- Closes a small quadcopter's body from above and holds its arms down on their pivots.
- Datum: ground z 0, rotors' centre x 0, y 0, nose −y.
- Lower shell: seam at z 24.3, y −77.5 to 57.5, 57 wide at the shoulders.
- Pivots at (±49.8, −56.8) and (±40.2, 47.8): hollow posts, bore 3.65, with a screw web at z 23.3; arm hubs end at z 28.1. Detent pins, 2 mm, reach z 29.2, 10.2 inboard.
- More 1.7 mm screws come up through z 17.3 at (±29.8, −46) and (±21.5, 36).
- Sensor turret at y −26: oval neck 26 × 32.5, down to z 36; two hooks catch at z 35.1. Its socket strip, 8.4 × 2.4 × 4.3, stands at y −22.8, top z 43.1.
- Power button: 6 mm, at y −4.5; its flange rests at z 37.3.
- Nose window 28 × 3 at the seam; an eye lens each side, x 16 to 25, y −68 to −40.5.
- Blades pass over the shoulders above z 45 in flight and above z 40 when folded.
- 200,000 a year; falls of 1 m.

This is the piece people see, and it also has to tie the frame together. ABS at 0.9 mm gives a stiff shell, moulded with its parting at the seam and the gate on the socket's plinth, where the turret hides it.

Long bosses reach into the hollow pivot posts and down to the four other screws, so all eight screws pull straight from below. In the bosses of those four other screws the pilot holes run on upward, tapering from 1.3 mm at z 23.3, and end 1 mm below the outer face. Solid above z 23.3, these bosses would be 3.7 mm thick under a 0.9 mm skin, and would leave sink marks where people see them. Cored, they are rings of 1.3 mm, and a fine matt texture on the outside hides the faint marks that these can still leave. Their core pins are slim, 1.4 mm by up to 14 mm, so they are inserts that can be changed. Cross ribs over each pivot end at z 28.3, which leaves the hub 0.2 mm of lift. Sockets take the tips of the detent pins, so those pins are held at both ends.

The turret's neck drops into a walled well with a ledge at z 36. A bridge across the well carries the socket's plinth and gives the hooks an edge to clasp. The button's hole is 6.25 mm, and the guide round it stops 0.3 mm above the flange, so the shell never holds the switch down. Six small ribs reach past the seam to line up the two shells. The front pair stands at y −28: at y −35 it would be 1.5 mm clear of the lower shell's wall, which swings out there into the arm's stub.

The model, in CadQuery:

```python
"""Upper shell."""

import functools
import math
import cadquery as cq

WALL = 0.9
DRAFT = 3  # outer walls of the body, degrees
SEAM = 24.3  # upper shell on lower shell
TRAY_Z = 16.4  # lower shell on belly cover
FLOOR = TRAY_Z + WALL
BELLY_Z = 4.65
LARGE_PILOT = 1.3
LARGE_BOSS = 3.5
PLAN = [(0, -77.5, 60), (16, -75, 12), (26.5, -64, 12), (28.5, -45, 60), (28.5, -23, 4), (21.5, -15, 6), (21.5, 10, 80), (18, 53, 6), (12.5, 57.5, 6)]
BACK = [
    (-79, 32.5, 12.5, 32, 13.5, 30.5, 19, 29, 25, 26),
    (-72, 35, 12.5, 34, 14, 32.5, 20.5, 31, 27, 27),
    (-62, 37.5, 13, 36.5, 14.5, 35, 22, 33, 29.5, 29),
    (-48, 39.5, 14, 38.5, 15.5, 36.5, 23, 35, 30.5, 31.5),
    (-34, 40.5, 15.5, 39, 17, 36.5, 23.5, 35.5, 30.5, 33),
    (-24, 40.5, 16.5, 38.5, 18.5, 36.5, 24, 35, 30.5, 32.5),
    (-12, 40, 16.5, 38, 18, 36, 21, 32.5, 24, 27.5),
    (0, 39.5, 15, 38, 17.5, 36, 20.5, 32, 23, 26.5),
    (25, 38.5, 14, 37, 16.5, 35.5, 19.5, 31.5, 22, 26.5),
    (48, 37.5, 13, 36, 15.5, 34.5, 18, 31.5, 20.5, 26.5),
    (59, 35.5, 12.5, 34.5, 15, 33, 17.5, 30, 20, 26)]
EYE = [(16, -68, 1), (23, -61, 8), (25, -50, 25), (25, -40.5, 1), (18, -46, 6), (16.5, -56, 30)]
BROW, BROW_PROUD = [(14.4, -72, 0.6), (24.8, -62.2, 9), (26.6, -52, 12), (25.4, -45, 0.4), (20, -56, 2), (15.4, -66, 2)], 0.5  # the ridge under each eye
BAR_HALF = 14
BAR_HIGH = 3
SEAM_RIBS = [(28.5, -28), (21.5, -3), (18.5, 48)]  # where the wall stands at the seam, clear of the arms' stubs
BODY_SCREWS = [(29.8, -46), (21.5, 36)]
BODY_PILOT_ENDS = [29.7, 31.2]  # 1 mm below the outer face
STUB_TOP, STUB_EDGE = 30.3, 1.5
FRONT = dict(rotor=(77, -69.5), angle=-25, length=30, slope=1,
             stub=[(-31, -16, 2), (-2, -10.5, 20), (5.5, -9, 3), (9.5, -5.5, 3), (9.5, 5.5, 3), (5.5, 8.5, 3), (-17.5, 9, 12), (-35, 15, 2)])
REAR = dict(rotor=(75, 69.5), angle=32, length=41, slope=5,
            stub=[(-43, -16, 2), (-34.5, -16, 2), (-29, -9.5, 12), (10, -9, 3), (10, 5.5, 3), (5, 8.5, 3), (-32, 10, 2)])
POST_TOP = 28.1
POST_WEB = 23.3
DETENT_PIN_X = -10.2
DETENT_PIN_D = 2
DETENT_PIN_TOP = 29.2
TURRET_Y = -26
NECK_W = 26
NECK_L = 32.5
WELL_Z = 36
HEAD_Z = 47
HEADER_Y = 3.2
PLINTH_TOP = 44
BRIDGE = 3.2
STRIP = (8.4, 2.4, 4.3)
BUTTON_Y = -4.5
BUTTON_D = 6
BUTTON_FLANGE = 37.3
BUTTON_PLAY = 0.3


def lean(height, draft):
    return abs(height) * math.tan(math.radians(draft))


def mirrored(points):
    return [(side * x, y) for x, y in points for side in (1, -1)]


def both_sides(half):
    return half + [(-x, y, r) for x, y, r in half[::-1] if x]


def oblong(x0, x1, y0, y1, r):
    return [(x0, y0, r), (x1, y0, r), (x1, y1, r), (x0, y1, r)]


def together(solids):
    """Several solids on one workplane."""
    return cq.Workplane("XY").newObject(solids)


def outline(corners, z=0.0, inset=0.0):
    """The face through corners (x, y, radius), listed counter-clockwise, moved in by inset."""
    arcs = []
    for k, (x, y, r) in enumerate(corners):
        here = cq.Vector(x, y, z)
        come = (here - cq.Vector(*corners[k - 1][:2], z)).normalized()
        go = (cq.Vector(*corners[(k + 1) % len(corners)][:2], z) - here).normalized()
        hand = math.copysign(1, come.cross(go).z)
        left_in, left_out = cq.Vector(-come.y, come.x, 0), cq.Vector(-go.y, go.x, 0)
        mitre = (left_in + left_out) * (1 / (1 + come.dot(go)))
        r = max(r - hand * inset, 0.2)
        centre = here + mitre * (inset + hand * r)
        arcs.append([centre - way * (hand * r) for way in (left_in, mitre.normalized(), left_out)])
    edges = []
    for k, arc in enumerate(arcs):
        edges += [cq.Edge.makeThreePointArc(*arc), cq.Edge.makeLine(arc[2], arcs[(k + 1) % len(arcs)][0])]
    return cq.Face.makeFromWires(cq.Wire.assembleEdges(edges))


def drawn(face, z0, z1, draft):
    """A face that lies at z0, drawn up or down to z1 and leaning in by the draft."""
    solid = cq.Solid.extrudeLinear(face, cq.Vector(0, 0, abs(z1 - z0)), draft)
    return solid if z1 > z0 else solid.mirror("XY", (0, 0, z0))


def prism(corners, z0, z1, draft=0.0, inset=0.0):
    return drawn(outline(corners, z0, inset), z0, z1, draft)


def rib(x0, x1, y0, y1, root, tip, draft=0.6):
    """A rib, pad or pocket: its sizes hold at the tip, and it grows toward the root."""
    grown = 2 * lean(tip - root, draft)
    base = cq.Workplane("XY", origin=((x0 + x1) / 2, (y0 + y1) / 2, root)).rect(abs(x1 - x0) + grown, abs(y1 - y0) + grown)
    return drawn(cq.Face.makeFromWires(base.val()), root, tip, draft)


def cone(x, y, d0, z0, d1, z1):
    base = cq.Plane(origin=(x, y, z0), xDir=(0, 1, 0), normal=(0, 0, z1 - z0))
    height = abs(z1 - z0)
    solid = cq.Solid.makeCylinder(d0 / 2, height) if d0 == d1 else cq.Solid.makeCone(d0 / 2, d1 / 2, height)
    return solid.moved(cq.Location(base))


def peg(x, y, d, root, tip, draft=0.6):
    """A boss, pin or cored hole: d holds at the tip, and it grows toward the root."""
    return cone(x, y, d + 2 * lean(tip - root, draft), root, d, tip)


def mouth(x, y, d, z, way, size=0.3):
    """The lead-in of a hole that opens at z and runs that way."""
    return cone(x, y, d + 2 * size + 0.2, z - way * 0.1, d - 0.2, z + way * (size + 0.1))


def pilot(x, y, d, z, end):
    return [peg(x, y, d, z, end), mouth(x, y, d, z, math.copysign(1, end - z), 0.2)]


def between(rows, at):
    """The row at that place, on curves through the given rows that never overshoot them."""
    k = max(i for i in range(len(rows) - 1) if i == 0 or rows[i][0] <= at)
    rate = lambda i: [(b - a) / (rows[i + 1][0] - rows[i][0]) for a, b in zip(rows[i], rows[i + 1])]
    slope = lambda i: [2 * p * q / (p + q) if p * q > 0 else 0 for p, q in zip(rate(max(i - 1, 0)), rate(min(i, len(rows) - 2)))]
    step = rows[k + 1][0] - rows[k][0]
    t = (at - rows[k][0]) / step
    return [(1 + 2 * t) * (1 - t) ** 2 * a + t * (1 - t) ** 2 * step * p + t * t * (3 - 2 * t) * b + t * t * (t - 1) * step * q
            for a, b, p, q in zip(rows[k], rows[k + 1], slope(k), slope(k + 1))]


def back_section(y, inset):
    _, crown, *sizes = between(BACK, y)
    line = [cq.Vector(0, y, crown)] + [cq.Vector(x, y, z) for x, z in zip(sizes[::2], sizes[1::2])]
    steep = math.hypot(1, between(BACK, y + 0.5)[1] - between(BACK, y - 0.5)[1])
    inward = [cq.Vector((b - a).z, 0, -(b - a).x).normalized() for a, b in zip(line, line[1:])]
    moves = [cq.Vector(0, 0, -1)] + [(a + b) * (1 / (1 + a.dot(b))) for a, b in zip(inward, inward[1:])] + inward[-1:]
    top, crease, valley, cheek, edge = [p + move * (inset * steep) for p, move in zip(line, moves)]
    foot = cq.Vector(edge.x + 4, y, BELLY_Z)
    other = lambda p: cq.Vector(-p.x, p.y, p.z)
    arc, straight = cq.Edge.makeThreePointArc, cq.Edge.makeLine
    return cq.Wire.assembleEdges([
        arc(other(crease), top, crease), straight(crease, valley), arc(valley, cheek, edge),
        straight(edge, foot), straight(foot, other(foot)), straight(other(foot), other(edge)),
        arc(other(edge), other(cheek), other(valley)), straight(other(valley), other(crease))])


@functools.cache
def back(inset):
    """All that lies under the sculpted back, or that far inside it."""
    first, last, count = BACK[0][0], BACK[-1][0], 24
    return cq.Solid.makeLoft([back_section(first + (last - first) * k / (count - 1), inset) for k in range(count)])


def pivot(arm):
    """An arm's frame: at its pivot, with x toward its rotor."""
    heading = math.radians(arm["angle"])
    x, y = arm["rotor"][0] - arm["length"] * math.cos(heading), arm["rotor"][1] - arm["length"] * math.sin(heading)
    return cq.Location((x, y, 0), (0, 0, 1), arm["angle"])


def at_pivots(feature):
    """What feature(arm) gives, at all four pivots."""
    left = [solid.moved(pivot(arm)) for arm in (FRONT, REAR) for solid in feature(arm)]
    return together(left + [solid.mirror("YZ") for solid in left])


def stub_top(arm, inset, z0):
    slope = cq.Plane(origin=(0, 0, STUB_TOP - inset), xDir=(0, 1, 0), normal=(lean(1, arm["slope"]), 0, 1))
    stub = (
        cq.Workplane(obj=prism(arm["stub"], z0, STUB_TOP + 5, DRAFT, inset - lean(SEAM - z0, DRAFT)))
        .cut(cq.Workplane(slope).rect(150, 150).extrude(20))
        .faces(">Z").edges().fillet(STUB_EDGE - inset)
    )
    return stub.solids().vals()


@functools.cache
def upper_body(inset=0.0, z0=SEAM):
    """The upper shell as a solid, or what lies that far inside it."""
    return (
        cq.Workplane(obj=prism(both_sides(PLAN), z0, HEAD_Z, DRAFT, inset - lean(SEAM - z0, DRAFT)))
        .intersect(back(inset))
        .union(at_pivots(lambda arm: stub_top(arm, inset, z0)))
    )


def oval(z, inset=0.0, y=0.0):
    """A section of the turret's neck, which has its full size at the head and narrows downward."""
    return outline(oblong(-NECK_W / 2, NECK_W / 2, y - NECK_L / 2, y + NECK_L / 2, NECK_W / 2 - 0.2), z, inset + lean(HEAD_Z - z, 1))


def neck(z0, z1, inset=0.0, y=0.0):
    return drawn(oval(z1, inset, y), z1, z0, 1)


def plinth(grown, root, tip):
    """The turret socket's pocket, or its walls."""
    y = TURRET_Y + HEADER_Y
    return rib(-STRIP[0] / 2 - grown, STRIP[0] / 2 + grown, y - STRIP[1] / 2 - grown, y + STRIP[1] / 2 + grown, root, tip)


def bar_notch():
    return rib(-BAR_HALF, BAR_HALF, PLAN[0][1] - 2, PLAN[1][1] + 3, SEAM - 1, SEAM + BAR_HIGH, 0)


top = HEAD_Z - 2

# Bosses for the pivot posts and the detent pins, with ribs that keep arm and detent ring down
inner = at_pivots(lambda arm: [peg(0, 0, LARGE_BOSS, top, POST_WEB),
                               peg(DETENT_PIN_X, 0, DETENT_PIN_D + 0.2 + 2 * WALL, top, POST_TOP + 0.2)]).combine()
inner = inner.union(at_pivots(lambda arm: [rib(DETENT_PIN_X, 10, -WALL / 2, WALL / 2, top, POST_TOP + 0.2, 0),
                                           rib(-WALL / 2, WALL / 2, -10, 10, top, POST_TOP + 0.2, 0)]))
# Long bosses for the body screws, and ribs that line up the seam
inner = inner.union(together([peg(x, y, LARGE_BOSS, top, FLOOR) for x, y in mirrored(BODY_SCREWS)]))
for x, y in mirrored(SEAM_RIBS):
    inward = -math.copysign(1, x)
    inner = inner.union(together([
        rib(x + inward * 2.4, x, y - WALL / 2, y + WALL / 2, top, SEAM + 0.1),
        rib(x + inward * 2.4, x + inward * 1.2, y - WALL / 2, y + WALL / 2, top, SEAM - 1.2)]))
# Wall of the turret's well, and the button's guide
inner = (
    inner.union(neck(WELL_Z - WALL, top, -WALL - 0.1, TURRET_Y))
    .union(peg(0, BUTTON_Y, BUTTON_D + 0.2 + 2 * WALL + 0.6, top, BUTTON_FLANGE + BUTTON_PLAY))
    .intersect(upper_body(WALL / 2, TRAY_Z))
)

brow = (
    cq.Workplane(obj=prism(BROW, SEAM, top))
    .intersect(back(-BROW_PROUD))
    .cut(back(WALL / 2))
    .mirror("YZ", union=True)
)

shell = upper_body().cut(upper_body(WALL, SEAM - 1)).union(inner).union(brow)
# Well, with a ledge for the turret's neck and a bridge with a plinth for its socket
shell = (
    shell.cut(together([neck(WELL_Z, top, -0.1, TURRET_Y), neck(WELL_Z - 2, WELL_Z + 1, 1.8, TURRET_Y)]))
    .union(rib(1 - NECK_W / 2, NECK_W / 2 - 1, TURRET_Y + HEADER_Y - BRIDGE, TURRET_Y + HEADER_Y + BRIDGE, WELL_Z - WALL, WELL_Z, 0))
    .union(plinth(WALL, WELL_Z - WALL / 2, PLINTH_TOP))
    .cut(plinth(0.03, WELL_Z - 2, PLINTH_TOP - WALL))
    .cut(plinth(-0.6, PLINTH_TOP - 2, PLINTH_TOP + 1))
)
# Windows of the eyes, light bar and button
eye = prism(EYE, SEAM, top)
shell = (
    shell.cut(together([eye, eye.mirror("YZ"), bar_notch(), peg(0, BUTTON_Y, BUTTON_D + 0.25, BUTTON_FLANGE - 1, top, 0)]))
    .cut(mouth(0, BUTTON_Y, BUTTON_D + 0.25, BUTTON_FLANGE + BUTTON_PLAY, 1))
)
# Pilot holes, and the detent pins' sockets
shell = shell.cut(at_pivots(lambda arm: [*pilot(0, 0, LARGE_PILOT, POST_WEB, STUB_TOP - WALL - 0.1),
                                         peg(DETENT_PIN_X, 0, DETENT_PIN_D + 0.15, POST_TOP, DETENT_PIN_TOP + 0.3)]))
# The body screws' holes have the pilot's width 6 mm up, beyond the thread, and taper on to just below the skin, which would sink over a solid boss
for (x, y), end in zip(BODY_SCREWS, BODY_PILOT_ENDS):
    tip = LARGE_PILOT - 2 * lean(end - FLOOR - 6, 0.6)
    shell = shell.cut(together([hole for side in (1, -1) for hole in (peg(side * x, y, tip, FLOOR, end), mouth(side * x, y, LARGE_PILOT, FLOOR, 1, 0.2))]))

result = shell
```
